A small robot hand grips cups and cartons of up to 250 g between two smooth plastic paddles, each pressing with about 5 N. This part gives one paddle its grip, and 40 are needed a year.

Distances count from the paddle's pivot. The blade is 62 mm high. Its gripping face is flat out to 58 mm, then curves inward on a 70.7 mm radius. Three windows, 38 mm long and 12 mm high with 4 mm corners, go through it one above the other at 19 mm pitch, centred at 58 mm; they should stay open. The blade's forked root ends at 31 mm, but its two arms run on as raised ribs along the top and bottom edges of the gripping face, 54 mm apart, and fade out at 37 mm. A raised land for another pad starts at 81 mm. It is used indoors and gets replaced when worn.

Two faces at 5 N each with a friction of 0.7 hold 7 N, nearly three times the 2.5 N that the object weighs. Natural rubber gives about that friction on clean surfaces, to be tested on wet or dusty ones.

I cut it flat by laser from 1 mm self-adhesive sheet. That is thin enough to follow the 70.7 mm curve without lifting, and a worn one peels off. It starts at 33 mm, clear of the root, and ends at 80 mm, just before the tip's land; laid flat it is about 48 mm long. It is 53 mm high, to lie between the root's two ribs with 0.5 mm to spare on each side. The three windows are cut through with the blade's own outline, so the rubber is a frame with 7 mm bars between them, and strips of only 1.5 mm along its top and bottom edges. Those strips are the first to lift, so press them down well when laying it.

CAD program (CadQuery, mm):

```python
"""Paddle facing."""

import math
import cadquery as cq

PADDLE_L = 98
PADDLE_T = 4
PADDLE_HOOK = 12
PADDLE_SLOT_AT, PADDLE_SLOT, PADDLE_PITCH = 58, (38, 12), 19
PADDLE_R = ((PADDLE_L - PADDLE_SLOT_AT) ** 2 + PADDLE_HOOK**2) / (2 * PADDLE_HOOK)  # of the hook's middle line
FACING_T, FACING_FROM, FACING_H, FACING_ANGLE = 1, 33, 53, 18.5  # white rubber on the blade


def paddle_slots():
    return (
        cq.Workplane("YZ", origin=(0, PADDLE_SLOT_AT, 0))
        .rarray(1, PADDLE_PITCH, 1, 3)
        .rect(*PADDLE_SLOT)
        .extrude(20, both=True)
        .edges("|X")
        .fillet(4)
    )


def hook_point(x, angle):
    """Point on the hook's arc that starts at x, after a turn of angle degrees."""
    r, a = PADDLE_R - x, math.radians(angle)
    return PADDLE_R - r * math.cos(a), PADDLE_SLOT_AT + r * math.sin(a)


def make_paddle_facing():
    x0 = PADDLE_T / 2
    x1 = x0 + FACING_T
    return (
        cq.Workplane("XY")
        .moveTo(x0, FACING_FROM)
        .lineTo(x0, PADDLE_SLOT_AT)
        .threePointArc(hook_point(x0, FACING_ANGLE / 2), hook_point(x0, FACING_ANGLE))
        .lineTo(*hook_point(x1, FACING_ANGLE))
        .threePointArc(hook_point(x1, FACING_ANGLE / 2), (x1, PADDLE_SLOT_AT))
        .lineTo(x1, FACING_FROM)
        .close()
        .extrude(FACING_H / 2, both=True)
        .cut(paddle_slots())
    )


result = make_paddle_facing()
```
